We need the body that holds the wrist's roll actuator and pitches ±45° between the forearm's side plates. Datum is where both axes cross: pitch along x, roll along y, forward negative.

- **Pivots:** flanged bearings, 8 mm bore, inner rings from x = ±32.4 to ±37.4 mm, 10.6 mm across at the face.
- **Actuator:** 57 mm diameter, 40 mm long, front face at y = -19 mm, four M3 threads on a 49 mm circle at 45°. Its 24 mm output points forward. Its cable bay is at the back and opens upward.
- **Pitch rod:** runs on a 5.5 mm sleeve that needs a socket 4 mm deep, at x = ±30.2 and y = -23 mm, with an M3 thread in its floor for the 12 mm screw that clamps the sleeve. It is on the right in one arm and on the left in the other; the rod pulls with up to 1,045 N.
- **Tool links:** swing past at y = ±35 mm.

A separate cover closes the back. 200 a year.

The actuator nearly fills the room between the bearings, so the body is a thin can round it. It is milled from both ends and then from each side, in aluminium 6061-T6, and painted.

The can is 64 mm in diameter with a 57.1 mm bore, and is flattened to 60.4 mm across for the rod. The pivots are part of the body: 8 mm journals, behind 10.4 mm shoulders that touch only the inner rings.

Under the pivots the wall is just 1.65 mm. The actuator sits behind it with 0.05 mm to spare and backs it up, but this spot must be tested at the rod's peak pull.

The front wall is 12 mm thick. It sinks the M3 heads, passes the output through a 27 mm hole, and gives solid metal for the rod's socket. There is a socket on both sides, so one part serves both arms. A 20 mm notch at the top rear leads the cable to the bay.

The part in CadQuery (millimetres):

```python
"""Wrist drum. Holds the roll actuator (A7), and pitches on two trunnions."""

import cadquery as cq

LEAD_IN = 0.5  # chamfer at seats, spigots and shaft ends
JOURNAL_PRESS = 0.005  # is added to a bearing's journal: k5
PITCH, TAP_DRILL, CLEARANCE, COUNTERBORE = 0.5, 2.5, 3.4, 6.5  # M3
BEARING_BORE, BEARING_WIDTH = 8, 5  # F688
BEARING_FLANGE_T = 1.1

# The roll actuator
ACTUATOR_D, ACTUATOR_LENGTH = 57, 40
CASE_CIRCLE, CASE_COUNT = 49, 4
OUTPUT_D = 24
BAY_DEPTH = 12

FORE_X = 33.5
TRUNNION_X = FORE_X - BEARING_FLANGE_T  # the bearings' flanges lie inside the plates
CRANK_R, ROD_X, PIN_D, PIN_L, PIN_FLANGE, PIN_SUNK = 23, 30.2, 5.5, 2.9, 1, 4
PIN_SCREW_D, PIN_SCREW_LENGTH = 3, 12
WRIST_D = 64
WRIST_Y = 31
WRIST_FRONT = 12
WRIST_BACK = 2 * WRIST_Y - WRIST_FRONT - ACTUATOR_LENGTH

d = BEARING_BORE + JOURNAL_PRESS
drive = cq.Workplane("XZ", origin=(0, WRIST_FRONT - WRIST_Y, 0))
front = cq.Workplane("XZ", origin=(0, -WRIST_Y, 0))

# Drum, with flat sides
drum = (
    drive.workplane(offset=-ACTUATOR_LENGTH)
    .circle(WRIST_D / 2)
    .extrude(ACTUATOR_LENGTH + WRIST_FRONT)
    .faces("<Y")
    .chamfer(1.5)
    .intersect(cq.Workplane("XY").box(2 * ROD_X, 2 * WRIST_D, 2 * WRIST_D))
)

# Trunnions
trunnion = (
    cq.Workplane("YZ", origin=(ROD_X, 0, 0))
    .circle(10.4 / 2)
    .extrude(TRUNNION_X - ROD_X)
    .faces(">X")
    .workplane()
    .circle(d / 2)
    .extrude(BEARING_WIDTH)
    .faces(">X")
    .chamfer(LEAD_IN)
)
drum = drum.union(trunnion).union(trunnion.mirror("YZ"))

# Actuator's seat, and the opening for its output
drum = drum.cut(drive.circle((ACTUATOR_D + 0.1) / 2).extrude(-ACTUATOR_LENGTH))
drum = drum.cut(drive.circle((OUTPUT_D + 3) / 2).extrude(WRIST_FRONT))

# cable notch
notch_y = WRIST_Y - WRIST_BACK - BAY_DEPTH - 4
drum = drum.cut(
    cq.Workplane("XY", origin=(-10, notch_y, 0)).box(20, WRIST_Y - notch_y, WRIST_D, centered=False)
)

# Counterbored holes for the actuator's front screws
drum = (
    drum.copyWorkplane(front)
    .polarArray(CASE_CIRCLE / 2, 180 / CASE_COUNT, 360, CASE_COUNT)
    .cboreHole(CLEARANCE, COUNTERBORE, 3, WRIST_FRONT)
)

# Crank pins' seats, with blind threads for their screws
thread_end = PIN_SCREW_LENGTH + 2 * PITCH - PIN_L - PIN_FLANGE
for diameter, depth in (
    (PIN_D, PIN_SUNK),
    (PIN_SCREW_D, thread_end),
    (TAP_DRILL, thread_end + 2 * PITCH),
):
    hole = cq.Workplane("YZ", origin=(ROD_X, -CRANK_R, 0)).circle(diameter / 2).extrude(-depth)
    drum = drum.cut(hole).cut(hole.mirror("YZ"))

result = drum
```
